The rod that keeps a palletizing robot's wrist level is 1,400 mm between pins and carries 14 kN, pull or push. It is to be made as two identical halves that meet in the middle, the second turned half round about y. Design that half, and its joint. We need 200 a year.

Datum: the pin's centre, x along the rod, y along the pin, in mm. The joint face is x = 700. The pin is 40.02 and a press fit; a screw clamps the eye between a collar and a washer, 36 apart. At one end of the rod the pivot's housing, 55 in radius, faces the eye at y = +22, and the flank of the rocker that carries it lies behind that at y = +32; the rod swings across this flank when the arm folds. At the other end a housing of 56 in radius faces it at y = −22, and the wrist's flank lies behind that at y = −34, alongside the rod. Both pins must stay parallel. Dusty air.

Two like halves mean one pattern, used 200 times a year. Ductile iron, sand cast flat, takes pull and push, and only eye and flange need machining.

The eye is 36 wide and 88 across, bored 39.98 for the press fit. Next to it the rod narrows to 32 by 58, which clears a housing on either side; 14 kN there is only 7.5 MPa. Further out it grows to 56 by 64, which passes the rocker's flank by 4. On the −y side it is cut back to y = −18 for the first 230, so that it clears the wrist's flank by 16 instead of 6. As the halves are alike, both have the relief.

The joint is a flange 128 by 146 and 24 thick under its screws, with four M12 holes set wide, at y = ±45 and z = ±54. Its back stands along the pattern's draw, 64 deep to either side of the parting, and without draft it would tear the sand. So it has 1 degree, which makes the flange 1.1 thicker at the parting: 27.1, against 26 at its sides. Heads and nuts would bear on one edge of that slope, so each has a spot face of 24, square to its hole. This takes off at least 2, and so comes clean on a rough casting. Screws in clearance holes would let the eyes twist against each other, so two reamed 10 holes, 108 apart, take pins that keep them parallel.

CAD program (CadQuery, mm):

```python
"""Upper rod half."""

import math
import cadquery as cq

UPPER_ARM = 1400
DRAFT = 1  # degrees, on all castings
CLEARANCE = {12: 13.5}
TIGHT = 0.02

ROD_PIVOT = dict(shaft=40)  # overhung: the rod's 14 kN put 35 kN of 84 on the near bearing
ROD_EYE = 36

ROD_HALF, ROD_FLANGE = UPPER_ARM / 2, 24
ROD_SPOT, ROD_STOCK = 24, 2  # spot faces under heads and nuts, and the least that they take off the flange's back

slope = math.tan(math.radians(DRAFT))
back = ROD_HALF - ROD_FLANGE - ROD_STOCK - 64 * slope  # of the flange, at the parting


def side_slab(x, ys, outline):
    """A cast wall or boss, seen from the side and centred on x, with draft away from the parting at y = 0.
    The outline is a function of what the draft takes off each side."""
    sections = [outline(abs(y) * slope).moved(cq.Location((x, 0, -y))) for y in ys]
    return cq.Workplane("XZ").placeSketch(*sections).loft(ruled=True)


def upper_rod_skin():
    wall = (
        side_slab(
            (75 + ROD_HALF - 5) / 2,
            (28, 0),
            lambda less: cq.Sketch()
            .rect(ROD_HALF - 80 - 2 * less, 64 - 2 * less)
            .vertices()
            .fillet(10 - less),
        )
        .faces(">Y")
        .edges()
        .fillet(6)
    )

    # gives the back its draft
    side = (
        cq.Workplane("XY", origin=(0, 0, -80))
        .polyline([(back, 0), (ROD_HALF + 5, 0), (ROD_HALF + 5, 70), (back + 70 * slope, 70)])
        .close()
        .extrude(160)
    )
    top = 73 - 64 * slope
    profile = (
        cq.Sketch()
        .polygon([(0, -73), (64, -top), (64, top), (0, 73), (0, -73)])
        .vertices(">X")
        .fillet(14)
    )
    flange = (
        cq.Workplane("YZ", origin=(back - 2, 0, 0))
        .placeSketch(profile)
        .extrude(ROD_HALF - back + 2)
        .intersect(side)
    )

    # clears the wrist's flank
    flank = (
        cq.Workplane("XY", origin=(0, 0, -40))
        .polyline([(60, -40), (300, -40), (230, -18), (60, -18)])
        .close()
        .extrude(80)
    )

    neck = (
        side_slab(55, (16, 0, -16), lambda less: cq.Sketch().slot(110, 2 * (29 - less)))
        .faces("<Y or >Y")
        .edges()
        .fillet(4)
    )
    eye = side_slab(0, (ROD_EYE / 2, 0, -ROD_EYE / 2), lambda less: cq.Sketch().circle(44 - less))

    return (
        wall.union(flange)
        .edges(cq.selectors.BoxSelector((back - 1, -1, -34), (back + 1, 30, 34), boundingbox=True))
        .fillet(8)
        .mirror("XZ", union=True)  # the other side of the parting
        .cut(flank)
        .union(neck)
        .union(eye)
    )


def make_upper_rod_half():
    seat = ROD_PIVOT["shaft"] - TIGHT
    joint = cq.Workplane("YZ", origin=(ROD_HALF, 0, 0))
    spot = cq.Workplane("YZ", origin=(ROD_HALF - ROD_FLANGE, 0, 0))
    dowels = [(0, -54), (0, 54)]  # they keep the two eyes parallel.

    return (
        upper_rod_skin()
        .cut(cq.Workplane("XZ").circle(seat / 2).extrude(ROD_EYE, both=True))
        .edges("%CIRCLE")
        .filter(lambda e: e.Center().x < 1 and e.radius() < 20)
        .chamfer(1)
        .copyWorkplane(joint)
        .rarray(90, 108, 2, 2)
        .hole(CLEARANCE[12], ROD_FLANGE)
        .copyWorkplane(spot)
        .rarray(90, 108, 2, 2)
        .hole(ROD_SPOT, ROD_STOCK + 2)  # spot-faced from behind
        .copyWorkplane(joint)
        .pushPoints(dowels)
        .hole(10, 12)
        .copyWorkplane(joint)
        .pushPoints(dowels)
        .hole(9.7, 14)  # drilled 2 deeper
    )


result = make_upper_rod_half()
```
